The tubular push rod of an actuator ends in a cross pin, and its thin walls need help there. This part fills the tip.

- Seat in the aluminium rod: 16.5 mm bore, 20.5 mm deep, open at the tip.
- Rod's cross hole: 6.4 mm, centred 9 mm from the tip, for a 6 mm or quarter-inch pin.
- The pin may load the rod with 2,500 N in either direction along its axis.
- The end must finish flush, as the bracket may sit close to it.
- The pin has to pass straight through rod and plug without reaming at assembly.
- Dry and dusty surroundings; 50,000 a year.

A solid plug gives the pin support across the middle of the rod, where it would otherwise bear on two thin walls. It is turned from 6061-T6 bar, strong enough here and as light as the rod.

The diameter is 16.45 mm, a slip fit with 0.05 mm of play for retaining compound. A press fit would fix the angle before the holes could be lined up. With the slip fit a gauge pin aligns them while the bond sets. Bonded over about 970 mm², 2,500 N gives 2.6 MPa of shear.

The cross hole is 6.5 mm, 0.1 mm over the rod's, so a small error doesn't block the pin. The price is that the rod's walls touch first, and the plug takes its share only once they have bedded in by 0.05 mm.

At 20 mm long it stays 0.5 mm off the seat's floor, so it can always be set flush. The inner end is chamfered to enter the bore.

CAD program (build123d, mm):

```python
"""Rod plug. A slip fit, bonded while a gauge pin holds its hole in line with the rod's. z is 0 at its inner end; the end flush with the rod's tip is at z = 20."""

from build123d import *

LEAD_IN = 0.3
ROD_D = 20
ROD_TIP = 9  # beyond the pin hole
PLUG_SEAT_D = 16.5
PLUG_L, PLUG_PLAY, PLUG_HOLE = 20, 0.05, 6.5
ON_BASE = (Align.CENTER, Align.CENTER, Align.MIN)

with BuildPart() as plug:
    Cylinder((PLUG_SEAT_D - PLUG_PLAY) / 2, PLUG_L, align=ON_BASE)
    chamfer(plug.faces().sort_by(Axis.Z)[0].edges(), LEAD_IN)
    with Locations((0, 0, PLUG_L - ROD_TIP)):
        Cylinder(PLUG_HOLE / 2, ROD_D, rotation=(90, 0, 0), mode=Mode.SUBTRACT)

result = plug.part
```
